The middle wheel under a mower's track turns on two sealed ball bearings, each 25 mm in bore and 15 mm wide, with an inner ring 33.6 mm across. An M20 bolt runs through both and is tightened between two steel plates. Measured from the wheel's middle, each bearing's outer face is at 25 mm and each plate's face, with a shim on one, at 42.24 mm. Something must centre the bearing on the much thinner bolt and pass the bolt's clamping force from plate to inner ring, while the outer ring and seal stay free. A spacer between the inner rings takes the force onward. The wheel can carry 1,770 N, in mud and water. One goes on each side of each wheel, so 1,600 are needed yearly.

Centring and spacing go into one stepped bush, so there is one piece fewer to lose in the mud. It is turned from 11SMnPb30 bar, which cuts quickly and needs no welding here, then zinc-plated with the bearing seat masked.

The spigot is 25.01 mm, a light press in the bearing, so the bush stays with the wheel when the bolt is drawn. It is 14.5 mm long in a 15 mm bearing. That half millimetre keeps it off the spacer, and the clamping force has to pass through the inner ring. The collar fills the gap: 42.24 - 25 = 17.24 mm. At 31 mm across it bears on the 33.6 mm inner ring and can't touch the seal. The 20.24 mm bore slides over the bolt and leaves 2.4 mm of wall in the spigot.

CAD program (CadQuery, mm):

```python
"""Road wheel bush; z = 0 is the bearing's outer face, 25 mm from the wheel's middle, and z points out toward the plate."""

import cadquery as cq

PLATE = 4.76
TRACK_X = 415
WHEEL_HUB_W = 50
BEARING_BORE = 25
BEARING_W = 15
SLEEVE_D, SLEEVE_BORE, SPIGOT_D, SPIGOT_L = 31, 20.24, BEARING_BORE + 0.01, BEARING_W - 0.5
BEAM_X = 462
FORK_W = 2 * (BEAM_X - TRACK_X - PLATE)

ROAD_BUSH_L = FORK_W / 2 - WHEEL_HUB_W / 2
length = ROAD_BUSH_L

spigot = cq.Workplane("XY").circle(SPIGOT_D / 2).extrude(-SPIGOT_L)

bush = (
    cq.Workplane("XY")
    .circle(SLEEVE_D / 2)
    .extrude(length)
    .union(spigot)
    .faces("<Z or >Z")
    .edges()
    .chamfer(0.5)
    .faces(">Z")
    .workplane()
    .hole(SLEEVE_BORE)
)

result = bush
```
